- Closes the top of a small rotation stage round its turning platform, and keeps out fingers, chips and coarse dust.
- Datum: axis at the floor of the frame's recess, Z up.
- Recess: octagon 58 mm across, corners cut by 13 mm and rounded to 4.5 mm, 1.5 mm deep. Nothing may stand above it.
- Frame threads: eight M2 at (±25, ±14) and (±14, ±25), for 90 degree countersunk screws with 4.5 mm heads.
- Platform: a 19 mm core rises through the cover; above it a 25 mm rim has its underside at Z 1.2. It turns by 7.5 mrad and must never touch.
- Other moving metal stays below Z -0.5.
- Dry room air; 300 a year.

The platform has to turn freely, yet a plain hole round its 25 mm rim would let chips fall straight in. So the opening is stepped. It is 26.5 mm wide at the top, and below that a lip 0.8 mm thick runs in to 20 mm, under the rim. The lip clears the rim by 0.4 mm in height and the core by 0.5 mm all round.

The outline is the recess less 0.15 mm on each side. Even pushed to one side, the cover leaves over 0.3 mm at the core.

5052-H32 sheet of 1.5 mm fills the recess flush. Milling cuts outline, step and countersinks without a die, which 300 a year wouldn't justify. The screw holes are 2.4 mm, sunk to 4.5 mm, so the heads lie flush and 0.45 mm of straight hole remains below. Black anodising protects the surface.

CAD program (CadQuery, mm):

```python
"""Top cover."""

import cadquery as cq

RECESS, RECESS_CORNER, POCKET_R = 58, 13, 4.5
COVER_T, COVER_PLAY, OPENING = 1.5, 0.15, 26.5
LIP_D, LIP_T = 20, 0.8  # a lip runs in under the platform and catches what falls through the gap
COVER_HOLE = 2.4
COVER_SINK = 4.5
SCREW_OUT, SCREW_ALONG = 25, 14
COVER_SCREWS = [(i * x, j * y) for x, y in ((SCREW_OUT, SCREW_ALONG), (SCREW_ALONG, SCREW_OUT)) for i in (-1, 1) for j in (-1, 1)]


def octagon(across, corner):
    a, b = across / 2, across / 2 - corner
    return [(-b, -a), (b, -a), (a, -b), (a, b), (b, a), (-b, a), (-a, b), (-a, -b)]


def make_bottom_cover():
    return (
        cq.Workplane("XY")
        .polyline(octagon(RECESS, RECESS_CORNER))
        .close()
        .offset2D(-COVER_PLAY)
        .extrude(COVER_T)
        .edges("|Z")
        .fillet(POCKET_R - COVER_PLAY)
        .faces(">Z")
        .workplane(origin=(0, 0, COVER_T))
        .pushPoints(COVER_SCREWS)
        .cskHole(COVER_HOLE, COVER_SINK, 90)
    )


plate = make_bottom_cover()
result = (
    plate.faces(">Z")
    .workplane(origin=(0, 0, COVER_T))
    .cboreHole(LIP_D, OPENING, COVER_T - LIP_T)
)
```
